- The robot's last part: grippers bolt to it, and it turns with the last joint.
- Outer side: a tool face to ISO 9409-1-50-7-M6. That means a 50 mm circle with seven M6 threads and one 6 H7 dowel hole, and a 31.5 H7 recess. The face stands 13 mm beyond the reducer's output face, which is the datum.
- Inner side: the reducer's output is 40 mm across and stands 2 mm proud of its fixed case. At its foot is a 44 mm shoulder, which turns with it and ends 1.6 mm behind the datum. It has eight M4 threads, 9 mm deep, on a 23 mm circle, and a 4 mm dowel at 16.5 mm radius, in line with the tool's dowel hole.
- Screw heads on the fixed case stand 0.5 mm beyond the datum, on a 63 mm circle.
- Loads: 10 kg with its centre 100 mm out, and up to 43 N m of drive torque.
- The rim needs a mark for a 4 mm zeroing key, in line with the dowel.
- Tools are changed often, and coolant splashes it. Yearly need: 300.

Frequent tool changes wear threads, so I choose steel C45, turned in two chuckings and blackened. The rim is 70 mm across and 11 mm thick, which gives the M6 threads almost two diameters and leaves 7 mm of metal outside them. It has no 63 mm outside spigot, so tools centre in the recess.

The rim's back lies 2 mm beyond the datum, so it passes the fixed screw heads with 1.5 mm to spare. A 43 mm hub bridges that gap. Its 1.5 mm skirt fits round the 40 mm output and centres the flange, and stays 0.5 mm off the case. It ends only 0.1 mm from the output's shoulder, so it may be turned a little shorter but never longer, or the flange won't seat.

The standard's recess is 6 mm deep, which leaves a 7 mm web. The eight M4 screws go through it with their heads sunk 4.2 mm, so nothing stands in the way of a tool's spigot. Peak torque puts 43 / 0.0115 = 3.7 kN on their circle, about 470 N a screw. The dowel fixes the angle.

A 4 mm notch in the rim, beside the tool's dowel hole, takes the key.

The part in FreeCAD (millimetres):

```python
"""Tool flange. The tool face to ISO 9409-1-50-7-M6: a 31.5 H7 recess, seven M6 threads and a 6 H7 dowel hole on a 50 circle; a tool's screws go in 11 at most."""

import math
import FreeCAD as App
import Part
from FreeCAD import Vector

WRIST_LENGTH = 145
CLEARANCE = {3: 3.4, 4: 4.5, 5: 5.5, 6: 6.6, 8: 9, 10: 11, 14: 15.5}
NOTCH = 4  # an axis stands at its reference when a key of this width drops into the two notches across its seam


def ring(circle, count, start=0.0):
    """Evenly spaced points on a bolt circle."""
    return [(circle / 2 * math.cos(a), circle / 2 * math.sin(a)) for a in (math.radians(start + 360 * k / count) for k in range(count))]


WAVE_17 = {"f1": 8, "output": 40, "face": 35, "out_circle": 23, "out_screw": 4, "dowel": (16.5, 0)}  # J6, ratio 80, cup type
OUTPUT_SCREWS = 8
WRIST_DOWEL = 4
WRIST_DOWEL_LENGTH = 8
NOSE_END = 105
TOOL_FLANGE, TOOL_HUB, TOOL_BORE = (70, 11), 43, 12
TOOL_CIRCLE, TOOL_THREAD, TOOL_RECESS = 50, 6, (31.5, 6)  # ISO 9409-1-50-7-M6


def turned(points):
    """A revolve of (radius, z) points about the z axis."""
    outline = Part.makePolygon([Vector(r, 0, z) for r, z in points + points[:1]])
    return Part.Face(outline).revolve(Vector(0, 0, 0), Vector(0, 0, 1), 360)


def rounds(d, z0, z1, spots):
    return [Part.makeCylinder(d / 2, z1 - z0, Vector(x, y, z0)) for x, y in spots]


def notch(x, z, deep, reach):
    """A key slot with a round inner end, open to the outside of the edge at x."""
    r = NOTCH / 2
    inner, outer, floor = x - reach + r, x + 10, z - deep
    end = Part.Arc(Vector(inner, r, floor), Vector(inner - r, 0, floor), Vector(inner, -r, floor)).toShape()
    sides = Part.makePolygon([Vector(inner, -r, floor), Vector(outer, -r, floor), Vector(outer, r, floor), Vector(inner, r, floor)])
    return Part.Face(Part.Wire([end] + sides.Edges)).extrude(Vector(0, 0, deep + 1))


OUTPUT_RING = ring(WAVE_17["out_circle"], OUTPUT_SCREWS, 180 / OUTPUT_SCREWS)
TOOL_FACE, TOOL_SKIRT = WRIST_LENGTH - NOSE_END + WAVE_17["f1"] - WAVE_17["face"], 1.5
TOOL_RING = ring(TOOL_CIRCLE, 8)


def tool_flange_profile():
    """A profile is the outside, with z rising, and the inside, with z falling."""
    rim, hub, back, recess, hole = TOOL_FLANGE[0] / 2, TOOL_HUB / 2, TOOL_FACE - TOOL_FLANGE[1], WAVE_17["output"] / 2, TOOL_BORE / 2
    pilot, floor = TOOL_RECESS[0] / 2, TOOL_FACE - TOOL_RECESS[1]
    return ([(hub - 0.4, -TOOL_SKIRT), (hub, 0.4 - TOOL_SKIRT), (hub, back), (rim - 0.5, back), (rim, back + 0.5), (rim, TOOL_FACE - 1), (rim - 1, TOOL_FACE)]
            + [(pilot + 0.5, TOOL_FACE), (pilot, TOOL_FACE - 0.5), (pilot, floor), (hole, floor), (hole, 0), (recess, 0), (recess, 0.4 - TOOL_SKIRT), (recess + 0.4, -TOOL_SKIRT)])


flange = turned(tool_flange_profile())

# Output screws, with flat-bottomed spots for their heads
floor = TOOL_FACE - TOOL_RECESS[1]
flange = flange.cut(rounds(7.5, floor - 4.2, floor + 0.5, OUTPUT_RING))
flange = flange.cut(rounds(CLEARANCE[WAVE_17["out_screw"]], -0.5, floor + 0.5, OUTPUT_RING))

# Seven threads and a dowel hole for the tool. Threads are plain, at the major diameter.
flange = flange.cut(rounds(TOOL_THREAD, TOOL_FACE - TOOL_FLANGE[1] - 0.5, TOOL_FACE + 0.5, TOOL_RING))

# Wrist dowel, from below
flange = flange.cut(rounds(WRIST_DOWEL, -0.5, WRIST_DOWEL_LENGTH / 2 + 0.5, [WAVE_17["dowel"]]))

flange = flange.cut(notch(TOOL_FLANGE[0] / 2, TOOL_FACE, 3, 2.5))

result = flange
Part.show(result)
```
